Design the case that closes a rover's three-stage gearbox against its side frame. It holds the shafts' inner bearings and the motor. 600 a year.

Datum: the drive axle's centre on the frame's inner face, depth measured into the hull.

- Axle at (0, 0), bearing 12 × 28 × 8 from depth 23. Lay shafts at (42.5, 0) and (78.5, 0), bearings 6 × 15 × 5 from depth 23.
- Gears on them, tip radii 35, 30 and 21 mm, all at depths under 23.
- Motor 36 mm across at (93.5, 20), face at depth 33, pilot 13 mm, two M3 holes 25 mm apart.
- A 50 W brake resistor on the back, M3 at (13.3, −19.9) and (34.7, 19.9), which must lose its heat here.
- The case passes a hull opening from x −41 to 115, y ±41, rounded by 40 mm at the axle's end, by 20 mm at (115, 41) and by 8 mm at its other corners. Its upper edge runs straight between (33, 41), (41, 37), (71, 37) and (79, 41), its lower one between (33, −41), (43, −36), (92, −36), (100, −38) and (115, −38).

Peak axle torque is 21 N m, so the last mesh pushes with 618 N.

Parallel shafts matter most, so every bearing seat and dowel hole is cut from the open side in one set-up. At 600 a year I mill the case from 6061 and save a casting die. Aluminium also carries off the heat of motor and resistor.

The floor is 10 mm thick. The axle's bearing sits 8 mm deep in it and the lay bearings 5 mm, each on a shoulder round a relief hole. The gear rooms clear the tips by 1.5 mm, which leaves a 3.5 mm wall round the largest gear within the hull's opening.

At the motor the floor is cut down to 4 mm, in a pocket 33 mm across, so that short M3 screws reach the motor from inside. Two 4 mm dowels set the case on the frame, and five M4 screws pass through its full depth. The back is faced flat and tapped for the resistor.

The part in build123d (millimetres):

```python
"""Gear case, lying on its back: z = 0 is the back, at depth 33, and z = 33 meets the frame."""

from functools import cache
from math import cos, radians, sin, tan
from build123d import *

LEAD_IN = 0.4
OUTPUT_MODULE, OUTPUT_TEETH, SLOW_PINION = 1, 68, 17
MIDDLE_MODULE, MIDDLE_TEETH, FAST_PINION = 0.8, 73, 17
INPUT_MODULE, INPUT_TEETH, MOTOR_TEETH = 0.5, 82, 18
MOTOR_ANGLE = 53  # off the axle plane, so that this motor passes the one from the hull's other side
SLOW_XY = (OUTPUT_MODULE * (OUTPUT_TEETH + SLOW_PINION) / 2, 0)
FAST_XY = (SLOW_XY[0] + MIDDLE_MODULE * (MIDDLE_TEETH + FAST_PINION) / 2, 0)
MOTOR_REACH = INPUT_MODULE * (INPUT_TEETH + MOTOR_TEETH) / 2
MOTOR_XY = (FAST_XY[0] + MOTOR_REACH * cos(radians(MOTOR_ANGLE)), MOTOR_REACH * sin(radians(MOTOR_ANGLE)))
CASE_AT, FLOOR_AT, FRAME_AT = 40, 50, 73
AXLE_BEARING = (12, 28, 8)
LAY_BEARING = (6, 15, 5)
AXLE_SEAT, LAY_SEAT = AXLE_BEARING[1], LAY_BEARING[1]  # H7: the outer rings slide in, and only the inner ones are pressed
MOTOR_PILOT = 13
MOTOR_HOLES = 25
MOTOR_WALL = 4
CASE_OUTLINE = [(-40, 40, 39), (-40, -40, 39), (32, -40, 8), (42, -35, 12), (86, -35, 10), (114, -14, 8), (114, 40, 20), (80, 40, 10), (72, 36, 10), (40, 36, 10), (32, 40, 8)]
CASE_ROOMS = [((0, 0), 36.5), (SLOW_XY, 31.5), (FAST_XY, 22.5)]
MOTOR_ROOM = 16.5
CASE_SCREWS = [(27, 34), (27, -34), (68, 30), (72, -29), (108, -8)]
CASE_DOWELS = [(58, 32), (96, -20)]
DOWEL_SLIP = 4.02
DOWEL_LONG = 12
AXLE_RELIEF, LAY_RELIEF = 22, 12
RESISTOR_X = 24
RESISTOR_HOLES = (21.4, 39.7)
RESISTOR_SCREWS, RESISTOR_TAP = [(RESISTOR_X + s * RESISTOR_HOLES[0] / 2, s * RESISTOR_HOLES[1] / 2) for s in (-1, 1)], 6.5
COARSE = {2.5: 0.45, 3: 0.5, 4: 0.7, 5: 0.8, 6: 1, 12: 1.5}
CLEAR = {3: 3.4, 4: 4.5, 5: 5.5, 6: 6.6}
CUT = Mode.SUBTRACT


def polar(r, angle, about=(0, 0)):
    return about[0] + r * cos(radians(angle)), about[1] + r * sin(radians(angle))


def level(z):
    return Plane.XY.offset(z)


def polygon(points, plane=Plane.XY):
    """A face through points; a third number rounds that corner."""
    with BuildSketch(plane) as sketch:
        with BuildLine():
            Polyline([p[:2] for p in points], close=True)
        make_face()
        for x, y, radius in (p for p in points if len(p) > 2):
            fillet(sketch.vertices().sort_by_distance((x, y, 0))[0], radius)
    return sketch.sketch


def half_section(profile):
    """The face to revolve about z, from (diameter, z) points."""
    return polygon([(d / 2, z, *radius) for d, z, *radius in profile], Plane.XZ)


def discs(d, places, z=0):
    with BuildSketch(level(z)) as sketch:
        with Locations(*places):
            Circle(d / 2)
    return sketch.sketch


@cache
def revolved(*profile):
    with BuildPart() as part:
        revolve(half_section(profile), Axis.Z)
    return part.part


def drilled(d, depth):
    """A blind hole down from z = 0, with the point of a 140 degree drill."""
    return revolved((0, 0), (d, 0), (d, -depth), (0, -depth - d / 2 / tan(radians(70))))


def pilot_depth(d, depth):
    return depth + 2.5 * COARSE[d]


def tapped(d, depth):
    """A blind tapped hole down from z = 0, with its pilot."""
    core, floor = d - COARSE[d], pilot_depth(d, depth)
    return revolved((0, 0), (d, 0), (d, -depth), (core, -depth), (core, -floor), (0, -floor - core / 2 / tan(radians(70))))


def seat(d, depth):
    """A bore down from z = 0, with a lead-in."""
    return revolved((0, 0), (d + 2 * LEAD_IN, 0), (d, -LEAD_IN), (d, -depth), (0, -depth))


def spots(points, z, flip=False):
    return [Location((x, y, z), (180 * flip, 0, 0)) for x, y in points]


MOTOR_SCREWS = [polar(MOTOR_HOLES / 2, MOTOR_ANGLE + turn, MOTOR_XY) for turn in (-90, 90)]


def case_room(z=0):
    with BuildSketch(level(z)) as sketch:
        for centre, radius in [*CASE_ROOMS, (MOTOR_XY, MOTOR_ROOM)]:
            with Locations(centre):
                Circle(radius)
        fillet([v for v in sketch.vertices() if sum(abs((Vector(v.X, v.Y) - Vector(c)).length - r) < 0.01 for c, r in [*CASE_ROOMS, (MOTOR_XY, MOTOR_ROOM)]) == 2], 2)
    return sketch.sketch


high, floor = FRAME_AT - CASE_AT, FLOOR_AT - CASE_AT
with BuildPart() as part:
    extrude(polygon(CASE_OUTLINE), high, dir=(0, 0, 1))
    extrude(case_room(floor), high, mode=CUT)
    extrude(discs(2 * MOTOR_ROOM, [MOTOR_XY], MOTOR_WALL), floor - MOTOR_WALL, mode=CUT)
    for points, z, tool in (([(0, 0)], floor, seat(AXLE_SEAT, AXLE_BEARING[2])), ([SLOW_XY, FAST_XY], floor, seat(LAY_SEAT, LAY_BEARING[2])),
                            (CASE_DOWELS, high, drilled(DOWEL_SLIP, DOWEL_LONG / 2 + 1.5)), (CASE_DOWELS, high, seat(DOWEL_SLIP, 1))):
        with Locations(*spots(points, z)):
            add(tool, mode=CUT)
    extrude(discs(AXLE_RELIEF, [(0, 0)]) + discs(LAY_RELIEF, [SLOW_XY, FAST_XY]) + discs(MOTOR_PILOT, [MOTOR_XY]) + discs(CLEAR[3], MOTOR_SCREWS), floor, mode=CUT)
    extrude(discs(CLEAR[4], CASE_SCREWS), high, mode=CUT)
    with Locations(*spots(RESISTOR_SCREWS, 0, flip=True)):
        add(tapped(3, RESISTOR_TAP), mode=CUT)

result = part.part
```
